We need a guard that closes the gap round each drive wheel of a warehouse robot and keeps floor dirt out of the body. It moves with the wheel, 10 mm up and down, on a rocker arm that swings 3.7° each way about a pivot 156 mm aft of the axle and 25 mm above it. Two per robot, 4,000 a year.

Datum: the axle, and the face of the arm that carries the wheel. That face has three M5 threads at radius 88: fore, above and aft. A gearmotor flange reaches radius 70 in those directions.

The tyre has radius 100 and lies 14 to 59 mm out from the face. The wheel must come off outward with the guard in place.

The body's cover begins 67 mm out, and its wheel opening has a radius of 121 about a point 6 mm above the axle, with a flat crown 121 mm above the axle. Inside, the cover's ceiling is 138 mm above the axle at rest. The floor is 100 mm below the axle; keep 20 mm off it.

The guard travels with the wheel, so it can sit close: about 3 mm outside the tyre at the inner edge and 4 mm at the mouth. The wheel still slides out through it.

I mould it in black ABS with a 3 mm wall and 1° of draft that opens outward. The wall's two lower ends lie along the pull, 63 mm deep, and would drag in the mould if they were square to the arm; they have 1° too, rising 1.1 mm from the mouth to the arm. Three tabs at the root take the M5 screws. They reach in to radius 78, clear of the gearmotor flange, and lie behind the wheel.

At the mouth a flat rim runs out to radius 127. At rest it just laps behind the edge of the cover's opening; with the wheel fully down, a gap opens over the crown, 9 mm at its middle and 11 mm at its front end. Its outer face is 63 mm from the arm, inside the cover.

With the wheel fully up, a round rim would come within 1 mm of the cover's ceiling. I cut the crown flat at 122 mm, which leaves 6 above the axle and 4 at the flat's front end, because the arm tilts the guard as it rises. The lower edge ends 27 mm above the floor at rest. At either end of the swing the tilt brings one end of the rim, 104 mm from the axle, down to 20 mm above the floor the wheel stands on, which just keeps the 20. An edge at 22 mm would come down to 16 and miss it by 4.

CAD program (build123d, mm):

```python
"""Wheel arch. About the axle, z outward from the rocker's face, y up."""

import math
from build123d import *

MOULD_DRAFT = 1
PANEL_WALL = 3
WHEEL_R = 100
ARCH_R, ARCH_RIM_R, ARCH_FACE_Y, ARCH_BOTTOM = 104, 127, 364, 27
ARCH_SCREW_R = 88
ARCH_CROWN = 122
ROCKER_Y = 301


def polar(r, angle, about=(0, 0)):
    return about[0] + r * math.cos(math.radians(angle)), about[1] + r * math.sin(math.radians(angle))


def rise(run, angle):
    return run * math.tan(math.radians(angle))


def polygon(points, plane=Plane.XY):
    twice_area = sum(a[0] * b[1] - a[1] * b[0] for a, b in zip(points, [*points[1:], points[0]]))
    return Face(Wire.make_polygon([plane.from_local_coords(p) for p in (points if twice_area > 0 else points[::-1])]))


def spun(profile):
    """A solid of revolution about z from (radius, z) corners."""
    return Solid.revolve(polygon(profile, Plane.XZ), 360, Axis.Z)


ARCH_SCREWS = [polar(ARCH_SCREW_R, angle) for angle in (0, 90, 180)]
ARCH_DEPTH = ARCH_FACE_Y - ROCKER_Y

wall, root = PANEL_WALL, ARCH_R - rise(ARCH_DEPTH, MOULD_DRAFT)
with BuildPart() as part:
    add(spun([(root, 0), (root + wall, 0), (ARCH_R + wall, ARCH_DEPTH - wall), (ARCH_RIM_R, ARCH_DEPTH - wall), (ARCH_RIM_R, ARCH_DEPTH), (ARCH_R + 1.5, ARCH_DEPTH), (ARCH_R, ARCH_DEPTH - 1.5)]))
    extrude(polygon([(ARCH_BOTTOM - WHEEL_R + rise(ARCH_DEPTH - z, MOULD_DRAFT), z) for z in (-1, 70)] + [(-150, 70), (-150, -1)], Plane.YZ), 150, both=True, mode=Mode.SUBTRACT)  # drafted lower ends
    extrude(polygon([(ARCH_CROWN + rise(ARCH_DEPTH - z, MOULD_DRAFT), z) for z in (0, 70)] + [(150, 70), (150, 0)], Plane.YZ), 150, both=True, mode=Mode.SUBTRACT)  # room under the covers at full bump
    with BuildSketch():  # screw tabs
        with PolarLocations(ARCH_SCREW_R + 10, 3, 0, 270):
            SlotCenterToCenter(20, 20)
        Circle(root + 1, mode=Mode.INTERSECT)
        with Locations(*ARCH_SCREWS):
            Circle(5.5 / 2, mode=Mode.SUBTRACT)
    extrude(amount=wall)

result = part.part
```
